We need the leg tube between a drone's body and its skid. It leans 20° from plumb. Its upper end sits 22 mm deep in a socket of 20.1 mm bore, its lower end 24.5 mm deep in a split fitting of 20 mm bore, and the floors of the two seats are 474 mm apart. From the lower end, an M2.5 bolt crosses the tube at 20.5 mm, in the plane of the lean, and a clamp on the drone's deck grips it at 362 mm. A hard landing pushes up with 110 N at the skid, 129 mm outboard of that clamp. The leg must be light and stand wet grass. Our routing and sawing shop can't cut carbon fibre. 1,200 a year are needed.

The seats give the outside diameter and the length, which leaves the material and the wall. The worst bending is at the deck's clamp: 110 N x 129 mm = 14.2 N m. A 20 mm tube with a 1 mm wall has a section modulus of 270 mm³, so it sees 53 MPa.

Carbon tube would be lighter, but it is ruled out here. Phenolic laminate tube can be sawn to 474 mm like any other stock, and at 1 mm of wall it weighs about 40 g. But it won't do for this leg: such tube breaks at roughly 50 to 100 MPa, depending on grade, which is less than twice the 53 MPa, and it takes up water from wet grass at its sawn end and cross hole, which weakens it further. So the leg is 6061-T6 aluminium tube of the same 20 mm diameter and 1 mm wall. That can be sawn and drilled too, yields at about 240 MPa, 4.5 times the 53 MPa, and weighs about 76 g. It is anodised after sawing and drilling, so that the cut ends and the cross hole are coated too. A 15 µm coat adds less than 0.02 mm to the diameter, which the 20.1 mm bore takes. I'd prove the 53 MPa on a sample leg before release, since a landing is a blow and not a steady load.

The only other feature is the 2.7 mm cross hole, 20.5 mm from the lower end. It is drilled in a jig so that every leg takes its bolt at the same height. It lies far below the clamp, where the bending is small.

CAD program (CadQuery, mm):

```python
"""Strut, of 6061-T6 aluminium tube, anodised after sawing and drilling."""

import cadquery as cq

M25, M3, M6 = 2.5, 3, 6
CLEAR = {M25: 2.7, M3: 3.2, M6: 6.2}
TUBE_WALL = 1
STRUT_D = 20
STRUT_FOOT, STRUT_L = 16.5, 474  # from the skid's axis up the leg to the tube's lower end; the tube's length
TEE_PIN_Z = 37  # from the skid's axis up the leg to the cross bolt


def tube(d, length):
    return cq.Workplane("XY").circle(d / 2).circle(d / 2 - TUBE_WALL).extrude(length)


blank = tube(STRUT_D, STRUT_L)
cross_hole = (
    cq.Workplane("YZ", origin=(-STRUT_D, 0, TEE_PIN_Z - STRUT_FOOT))
    .circle(CLEAR[M25] / 2)
    .extrude(2 * STRUT_D)
)

result = blank.cut(cross_hole)
```
